Infrared range sensors behind a robot's skirt need a cover that hides them but lets their light through, while the ultrasonic sensors beside them need free openings. The cover lies in a groove round the front half of the skirt: 2.5 mm deep, with a floor 40 mm high at a radius of 267.5 mm and sides that slope out to a height of about 52 mm at the skirt's surface, ending at an upright joint 1 mm wide at each side. Ultrasonic cans of 16 mm stand 2 mm proud of the groove's floor, in pairs 22 mm apart at 0°, 40° and 80° to both sides, 13 mm above the lower edge of the groove's floor; the infrared beams pass 32 mm above that edge. It is wiped daily with alcohol, and 50 are made a year.

Black acrylic that passes infrared hides the sensors and needs no windows. Cast acrylic shrinks by up to 2% the first time it is heated to its forming heat: over the 386 mm from the middle to the outermost holes that is 7.7 mm, and the holes have 0.4 mm to spare. So the sheet is first heated flat to that heat and cooled. The strip is then cut flat with all its holes, and bent hot over a form. Bent cold to this radius, 2 mm sheet would keep a strain of 1 / 268.6 = 0.37%, about 11 MPa, and alcohol crazes acrylic under stress.

At 2 mm thick, on a 0.1 mm glue line, the band lies 0.4 mm below the skirt's surface, so a passing bed frame doesn't catch its edge. A wiping cloth still reaches that edge down the groove's sloping sides, so the edge is scraped smooth before the strip is bent. It is 39 mm high, which leaves half a millimetre above and below, and spans 179.8°, so that it ends level with the skirt at each joint.

The ten holes are 16.8 mm across, 0.4 mm clear of the cans all round, and the cans end nearly flush with the band.

The model, in build123d:

```python
"""Front band. z = 0 is the ground under the robot, 113 mm below the lower edge of the groove's floor; the robot's front faces +y here."""

import math
from functools import cache
from build123d import *

glue_line = 0.1
band_z, band_top, band_r, band_t = 113, 153, 267.5, 2
sensor_angles = [40 * k for k in range(-4, 5)]  # from the front
sonar_z = 126
sonar_pitch = 22
sonar_d = 16
ADD = Mode.ADD
CUT = Mode.SUBTRACT


def pegs(d, starts, way, length, mode=ADD):
    add([Solid.make_cylinder(d / 2, length, Plane(Vector(start), z_dir=way)) for start in starts], mode=mode)


def holes(d, starts, way, depth):
    pegs(d, starts, way, depth, CUT)


def polar(r, angle):
    return r * math.cos(math.radians(angle)), r * math.sin(math.radians(angle))


front_sensors = [a for a in sensor_angles if abs(a) < 90]
band_in, band_span = band_r + glue_line, 179.8
sonar_offset = math.degrees(sonar_pitch / 2 / (band_in + band_t / 2))


def band_half(angles):
    """Black acrylic that passes infrared; it runs anticlockwise from +x, with holes at those angles."""
    with BuildPart() as band:
        with BuildSketch(Plane.XZ.rotated((0, 0, 90 - band_span / 2))):
            with Locations((band_in + band_t / 2, (band_z + band_top) / 2)):
                Rectangle(band_t, band_top - band_z - 1)
        revolve(axis=Axis.Z, revolution_arc=band_span)
        for angle in (90 + a + s * sonar_offset for a in angles for s in (-1, 1)):
            holes(sonar_d + 0.8, [(*polar(band_r - 2, angle), sonar_z)], Vector(*polar(1, angle)), 8)
    return band.part


@cache
def make_front_band():
    return band_half(front_sensors)


result = make_front_band()
```
